Design the post that holds a copper earth bar off its steel mounting. Four go in each product, so 12,000 a year.

Take the foot as datum. Below it is a flat steel seat 40 mm wide; on top lies a 50 mm wide copper bar. Each end face carries a knurled brass M10 insert, flush and on the axis: 16 mm in diameter, 14.5 mm long, closed at its inner end, with a groove 14 mm in diameter from 6 to 9 mm below its mouth. The two inserts must stay electrically apart, by more than 6.3 mm.

Surface distance from bar to seat is at least 14 mm. Screw heads hang 8.9 mm below the bar and need 8 mm of air under them. Height is limited to 47 mm.

The bolts are tightened to 20 Nm, and the fitter must be able to stop the post from turning. A cable can push sideways with 400 N, 14.4 mm above the bar's underside. Indoors, sometimes damp.

Two 14.5 mm inserts and 7 mm of solid resin between them give a height of 36 mm. That leaves 27 mm of air under the screw heads and 36 mm over the surface.

I choose BMC, pressed in a mould round the inserts: it insulates, and it creeps little under a tight bolt. At 12,000 a year the tool is justified.

The body is 25 mm across at its ends, leaving 4.5 mm of resin round each insert, and swells to 27 mm at the middle. That taper is the draft. The mould parts at the top edge of a 10 mm high band, 32 mm across, whose two flats take a 28 mm spanner against the bolt torque. The band has 1° of draft.

The sideways push gives 400 × 50.4 = 20 Nm at the foot. On the resin ring alone, 25 mm outside and 16 mm inside, that is 16 N/mm², which BMC bears in bending.

The model, in CadQuery:

```python
"""Insulator. Solid resin parts the two inserts, so the copper bar stays insulated from the steel seat."""

import math

import cadquery as cq

POST_H = 36
POST_END_D, POST_WAIST_D = 25, 27
BAND_D, BAND_H, BAND_AF = 32, 10, 28  # two flats for a 28 mm spanner
BAND_TOP = (POST_H + BAND_H) / 2  # the mould parts here
BAND_DRAFT = 1
POST_EDGE_R = 0.5
POST_WEB = 7  # resin between the inserts, more than the 6.3 of creepage for 400 V
INSERT_D = 16
INSERT_L = (POST_H - POST_WEB) / 2
INSERT_GROOVE_D, INSERT_GROOVE_W, INSERT_GROOVE_AT = 14, 3, 6
INSERT_CHAMFER = 0.5


def insert_blank():
    """The insert's outside: the knurl takes the torque, the groove the pull."""
    # The lathe rolls the knurl; it is drawn plain
    groove = (
        cq.Workplane("XY", origin=(0, 0, -INSERT_GROOVE_AT))
        .circle(INSERT_D / 2)
        .circle(INSERT_GROOVE_D / 2)
        .extrude(-INSERT_GROOVE_W)
    )
    return (
        cq.Workplane("XY")
        .circle(INSERT_D / 2)
        .extrude(-INSERT_L)
        .faces("<Z")
        .edges()
        .chamfer(INSERT_CHAMFER)
        .cut(groove)
    )


def band_outline(plane, inset):
    """Round with two flats, drawn in by the inset all round."""
    r = BAND_D / 2 - inset
    y = BAND_AF / 2 - inset
    x = math.sqrt(r**2 - y**2)
    return (
        plane.moveTo(-x, -y)
        .lineTo(x, -y)
        .threePointArc((r, 0), (x, y))
        .lineTo(-x, y)
        .threePointArc((-r, 0), (-x, -y))
        .close()
    )


def insulator_body():
    """Tapered drum with a spanner band."""
    post = (
        cq.Workplane("XZ")
        .polyline([
            (0, 0), (POST_END_D / 2, 0), (POST_WAIST_D / 2, BAND_TOP - BAND_H),
            (POST_WAIST_D / 2, BAND_TOP), (POST_END_D / 2, POST_H), (0, POST_H),
        ])
        .close()
        .revolve(360, (0, 0), (0, 1))
        .faces("<Z or >Z")
        .edges()
        .fillet(POST_EDGE_R)
    )
    band = band_outline(cq.Workplane("XY", origin=(0, 0, BAND_TOP)), 0)
    band = band_outline(
        band.workplane(offset=-BAND_H), BAND_H * math.tan(math.radians(BAND_DRAFT))
    ).loft(ruled=True)
    return post.union(band)


result = (
    insulator_body()
    .cut(insert_blank().rotate((0, 0, 0), (1, 0, 0), 180))
    .cut(insert_blank().translate((0, 0, POST_H)))
)
```
